Customers bolt their grippers to this piece, and it hands every force to the sensor behind it. Its outer face, the datum, follows ISO 9409-1-50-4-M6: 63 mm across, four M6 threads and a 6 mm pin hole on a 50 mm circle, a 31.5 mm recess. The sensor's hub face lies 18.6 mm behind it, 30 mm across, with a 10 mm bore, four 4.5 mm holes on a 21 mm circle and, on the same circle, a 4.02 mm pin hole and a radial pin slot. Round that hub the sensor's spokes and outer ring, 67 mm across, must stay untouched. A wiper seal runs on the 63 mm surface from 6.9 to 9.9 mm. Loads reach 50 N and 10 Nm; tools are changed often, and 6,000 plates a year are needed.

Force may reach the sensor only through its hub. So the 63 mm disc is 13 mm thick, and a 29 mm boss carries on to the hub face. That leaves 5.6 mm between the disc and the sensor's ring and spokes.

Four M4 threads in the boss hold it. At 10 Nm each screw sees about 10,000 / (4 × 7.4) = 340 N, little for an M4. Two 4 mm dowels locate the plate. A pilot in the hub's bore stands 0.1 mm clear, so it does not fight them.

The M6 threads are 8.5 mm deep and will be used often, which is why the plate is 7075-T6 and not a softer alloy. Countersinks keep raised thread edges off the face. The M4 drillings end 2.8 mm short of the recess, so the plate stays tight.

It is turned from bar, drilled and tapped, then anodised.

The part in build123d (millimetres):

```python
"""Tool plate. Its outer face, the datum, lies at z = -99.6 and looks along -z; the sensor's hub face lies at z = -81."""

from math import acos, copysign, hypot, sqrt, tan
from build123d import *

TOOL_FACE = -99.6
LEAD = 0.4
THREAD_PITCH = {2: 0.4, 3: 0.5, 4: 0.7, 5: 0.8, 6: 1, 8: 1.25, 16: 1.5}
DOWEL_FIT, DOWEL_DEPTH = 0.02, 6  # a dowel's reamed hole is so much under its size where it is pressed in, and over where it locates
TOOL_R = 31.5
TOOL_CIRCLE = 25
TOOL_RECESS = 15.75
TOOL_RECESS_DEPTH = 6.2
TOOL_PIN = 6
TOOL_T = 13
TOOL_SINK = 7.2  # countersinks of the five holes
SENSOR_Z = -81
SENSOR_HUB = 15
SENSOR_BORE = 5
HUB_CIRCLE = 10.5
HUB_DOWEL = 4
HUB_PLAY = 0.1
FLIP = Rot(180, 0, 0)


def spaced(count, first=0):
    return [first + 360 * k / count for k in range(count)]


def circle_of(r, z, angles):
    return [Rot(0, 0, a) * Pos(r, 0, z) for a in angles]


def contour(corners):
    """Corners (u, v), (u, v, chamfer) or (u, v, 0, radius) of a closed outline, as (u, v, radius of the arc that ends there; + turns left)."""
    points = []
    for before, corner, after in zip(corners[-1:] + corners, corners, corners[1:] + corners):
        u, v, cut, radius = (*corner, 0, 0)[:4]
        if not (cut or radius):
            points.append((u, v, 0))
            continue
        a, b = ([w / hypot(p[0] - u, p[1] - v) for w in (p[0] - u, p[1] - v)] for p in (before, after))
        cut = cut or radius / tan(acos(a[0] * b[0] + a[1] * b[1]) / 2)
        points += [(u + a[0] * cut, v + a[1] * cut, 0), (u + b[0] * cut, v + b[1] * cut, copysign(radius, a[1] * b[0] - a[0] * b[1]))]
    return points


def section(corners, plane=Plane.XY):
    points, edges = contour(corners), []
    for (u0, v0, _), (u1, v1, radius) in zip(points[-1:] + points, points):
        a, b = Vector(u0, v0), Vector(u1, v1)
        if radius:
            sag = copysign(abs(radius) - sqrt(radius ** 2 - (b - a).length ** 2 / 4), radius)
            edges.append(Edge.make_three_point_arc(a, (a + b) / 2 + Vector(v1 - v0, u0 - u1).normalized() * sag, b))
        else:
            edges.append(Edge.make_line(a, b))
    return plane * Face(Wire(edges))


def spun(profile):
    """The solid that a profile of (r, z) corners sweeps about z."""
    return Solid.revolve(section(profile, Plane.XZ), 360, Axis.Z)


def turned(profile, at=Pos(), mode=Mode.ADD):
    add(at * spun(profile), mode=mode)


def ring_profile(inner, outer, low, high, cut=0):
    return [(inner, low, cut if inner else 0), (outer, low, cut), (outer, high, cut), (inner, high, cut if inner else 0)]


def drilled(places, d, depth):
    """Holes that enter each place along its -z."""
    add([at * spun(ring_profile(0, d / 2, -depth, 0)) for at in places], mode=Mode.SUBTRACT)


def tap_drill(d, depth, pitch=None):
    """Diameter and depth of the drilling for a thread."""
    pitch = pitch or THREAD_PITCH[d]
    return round(d - pitch + 0.01, 1), depth + 2 * pitch


def tapped(places, d, depth):
    drilled(places, d, depth)
    drilled(places, *tap_drill(d, depth))


def tool_plate_profile():
    back, floor = TOOL_FACE + TOOL_T, TOOL_FACE + TOOL_RECESS_DEPTH
    return [(TOOL_RECESS, TOOL_FACE, LEAD), (TOOL_R, TOOL_FACE, 0.8), (TOOL_R, back, 0.8), (SENSOR_HUB - 0.5, back), (SENSOR_HUB - 0.5, SENSOR_Z),
            (SENSOR_BORE - HUB_PLAY, SENSOR_Z), (SENSOR_BORE - HUB_PLAY, SENSOR_Z + 3, LEAD), (0, SENSOR_Z + 3), (0, floor), (TOOL_RECESS, floor)]


with BuildPart() as plate:
    turned(tool_plate_profile())
    tapped([at * FLIP for at in circle_of(TOOL_CIRCLE, TOOL_FACE, spaced(4, 45))], 6, 8.5)
    drilled([Pos(TOOL_CIRCLE, 0, TOOL_FACE) * FLIP], TOOL_PIN, 7)
    for at in circle_of(TOOL_CIRCLE, TOOL_FACE, [0, *spaced(4, 45)]):
        turned([(0, 0), (TOOL_SINK / 2, 0), (0, TOOL_SINK / 2)], at, Mode.SUBTRACT)
    tapped(circle_of(HUB_CIRCLE, SENSOR_Z, spaced(4, 45)), 4, 8.2)
    drilled(circle_of(HUB_CIRCLE, SENSOR_Z, spaced(2)), HUB_DOWEL - DOWEL_FIT, DOWEL_DEPTH)

result = plate.part
```
